A toy figure's body is a box, and this piece is its four long sides in one; magnets in the limbs must cling to it with up to 7 N. Measured from the rear rim, a front lid slides over the outside: its rolled edge leaves an opening of 40.2 x 68.2 mm with 8.1 mm corners, lies 28 to 28.9 mm from the rim when shut, and the lid's inner face is then at 37.8 mm. The lid must click shut and come off at about 15 N. The rear is closed by a steel tray, 39.5 x 67.5 mm over its skirt, which ends just under the rim in an inward fold 1.1 mm long and must be locked both ways. As the legs turn, their seats come within 3.2 mm of the underside's centreline on either side, and they need smooth metal. Fingers reach inside; 10,000 a year are needed.

Magnets call for steel, and the volume pays for press tools, so the wall is wrapped from 0.23 mm DC01 strip to 40 x 68 mm outside, which leaves the lid 0.1 mm of play all round. The ends hook into each other in a lock seam on the underside. It lies within 3 mm of the centreline, clear of the leg seats, and one end is joggled inward so that the layers stack inside the box.

At the rear the wall turns in and folds back on itself, so the tray's fold is caught between its layers. The five layers are 1.15 mm thick and leave no bead outside. The mouth is rolled inward through 270 degrees, which hides the cut edge from fingers and stiffens it. The roll doesn't hide the front end of the lock seam: it is a cut edge 2 mm behind the mouth, and its four layers reach 1.04 mm in from the outside, 0.14 mm further than the roll, so a finger would catch on it if it were left bare. A bead of thick epoxy therefore fills the 1.1 mm between roll and seam and laps 1 mm onto the seam's inner face, which buries the edge. The bead is 5 mm wide, as the cut edge and its slot take up 4.5 mm. A slot of 0.5 x 2.2 mm goes through the wall there, so the epoxy must be wiped flush outside before it cures, or it jams the lid.

Four pips, 0.4 mm high, stand on the two 68 mm sides, 36 mm apart and centred 29.7 mm from the rear rim. The lid's edge has to spring 0.3 mm over them.

The part in CadQuery (millimetres):

```python
"""Tin wall. Double-seamed to the end panel at the rear, rolled inward at the mouth."""

import math
import cadquery as cq

SHEET = 0.23  # tinplate
LID_W = 42
LID_H = 70
LID_R = 9
LID_DEPTH = 10
TIN_DEPTH = 38  # with the lid on
STEP = 1  # from the lid down to the body
LID_PLAY = 0.1  # between the lid's curl and the wall, all round
CURL_R, CURL_ANGLE = (STEP - LID_PLAY) / 2, 270  # lid and mouth are rolled inward
PIP_D, PIP_H, PIP_PITCH = 1.6, 0.4, 36  # the lid's curl snaps 0.3 deep over two pips on each side, near the stiff corners, and rests on their flanks
PIP_BACK = 0.05  # from the middle of the curl to the foot of a pip
PIP_Z = TIN_DEPTH - LID_DEPTH + CURL_R + PIP_BACK + PIP_H + PIP_D / 2
BODY_W, BODY_H, BODY_R = LID_W - 2 * STEP, LID_H - 2 * STEP, LID_R - STEP
BODY_DEPTH = TIN_DEPTH - SHEET
HEM_R, FOLD_R, HEM_LEG = 2.5 * SHEET, 1.5 * SHEET, 1.1  # wall and end panel hook into each other in a double seam of five layers, turned inward
SEAM_Z = (3.6, BODY_DEPTH - 2)  # the lock seam runs along the underside between the hips, and stops short of both rims; a bead of epoxy, not drawn, buries its front end
HOOK_X, HOOK_LEG, SEAM_GAP, SEAM_RELIEF = 1.2, 2, 0.04, 0.5
HOOK_R = 1.5 * SHEET + SEAM_GAP
JOGGLE_R, JOGGLE_ANGLE, JOGGLE_X = 2 * SHEET, 45, 2.6
JOGGLE_L = (3 * (SHEET + SEAM_GAP) - (2 * JOGGLE_R - SHEET) * (1 - math.cos(math.radians(JOGGLE_ANGLE)))) / math.sin(math.radians(JOGGLE_ANGLE))
JOGGLE_RUN = (2 * JOGGLE_R - SHEET) * math.sin(math.radians(JOGGLE_ANGLE)) + JOGGLE_L * math.cos(math.radians(JOGGLE_ANGLE))
BUTT_X, BUTT_GAP = JOGGLE_X + 0.3, 0.1  # where the wall's ends meet in the rims


def strip(plane, start, heading, *runs):
    """A section of sheet along a middle line: each run is a length, or a bend (outer radius, angle to the left)."""
    here, way = complex(*start), complex(*heading)
    stations = [(here, way)]  # the start, then the middle and the end of each run
    for run in runs:
        for _ in range(2):
            if isinstance(run, tuple):
                radius, angle = run
                half = math.radians(angle / 2)
                turn = complex(math.cos(half), math.sin(half))
                arm = 1j * way * math.copysign(radius - SHEET / 2, angle)
                here, way = here + arm - arm * turn, way * turn
            else:
                here += way * run / 2
            stations.append((here, way))

    right, left = [], []
    for side, k in ((right, -1), (left, 1)):
        for here, way in stations:
            point = here + k * 1j * way * SHEET / 2
            side.append((point.real, point.imag))
    left.reverse()

    section = plane.moveTo(*right[0])
    for side, order, across in ((right, runs, left[0]), (left, runs[::-1], right[0])):
        for run, middle, end in zip(order, side[1::2], side[2::2]):
            section = section.threePointArc(middle, end) if isinstance(run, tuple) else section.lineTo(*end)
        section = section.lineTo(*across)
    return section.close()


def tube(width, height, radius, section):
    """A section, drawn in x and z, led round a rounded rectangle."""
    x, y = width / 2, height / 2
    outline = (
        cq.Workplane("XY")
        .moveTo(x, 0)
        .lineTo(x, y - radius)
        .tangentArcPoint((-radius, radius))
        .lineTo(radius - x, y)
        .tangentArcPoint((-radius, -radius))
        .lineTo(-x, radius - y)
        .tangentArcPoint((radius, -radius))
        .lineTo(x - radius, -y)
        .tangentArcPoint((radius, radius))
        .close()
    )
    return section.sweep(outline)


def seamed_wall(section):
    """The wrapped wall, from the rear along +Z; its ends hook into each other at -Y."""
    y, (first, last) = (SHEET - BODY_H) / 2, SEAM_Z
    underside = cq.Workplane("XZ", origin=(0, -BODY_H / 2, 0))
    window = BUTT_X - HOOK_X + SEAM_RELIEF
    butt = (
        underside.moveTo(BUTT_X - BUTT_GAP / 2, 0)
        .rect(BUTT_GAP, 3 * BODY_DEPTH)
        .extrude(3 * CURL_R, both=True)
    )
    relief = (
        cq.Workplane("XZ", origin=(0, -BODY_H / 2, 0))
        .moveTo(BUTT_X - window / 2, (first + last) / 2)
        .rect(window, last - first + 2 * SEAM_RELIEF)
        .extrude(3 * CURL_R, both=True)
    )
    inner_hook = strip(
        cq.Workplane("XY", origin=(0, 0, first)),
        (HOOK_X - SEAM_RELIEF, y), (1, 0), SEAM_RELIEF, (HOOK_R, 180), HOOK_LEG,
    ).extrude(last - first)
    outer_hook = strip(
        cq.Workplane("XY", origin=(0, 0, first)),
        (BUTT_X, y), (-1, 0), BUTT_X - JOGGLE_X, (JOGGLE_R, -JOGGLE_ANGLE), JOGGLE_L, (JOGGLE_R, JOGGLE_ANGLE),
        JOGGLE_X - JOGGLE_RUN + HOOK_X, (HOOK_R, 180), HOOK_LEG,
    ).extrude(last - first)

    wall = tube(BODY_W, BODY_H, BODY_R, section).cut(butt).cut(relief).union(inner_hook).union(outer_hook)

    for side in (1, -1):
        for pip_y in (-PIP_PITCH / 2, PIP_PITCH / 2):
            foot = cq.Vector(side * BODY_W / 2, pip_y, PIP_Z)
            pip = cq.Workplane(obj=cq.Solid.makeCone(PIP_D / 2 + PIP_H, PIP_D / 2, PIP_H, foot, cq.Vector(side, 0, 0)))
            wall = wall.union(pip).cut(pip.translate((-side * SHEET, 0, 0)))
    return wall


start = (BODY_W / 2 - HEM_R, HEM_R)

result = seamed_wall(
    strip(
        cq.Workplane("XZ"),
        start, (0, 1), HEM_LEG, (FOLD_R, 180), HEM_LEG, (HEM_R, 180), BODY_DEPTH - HEM_R - CURL_R, (CURL_R, CURL_ANGLE),
    )
)
```
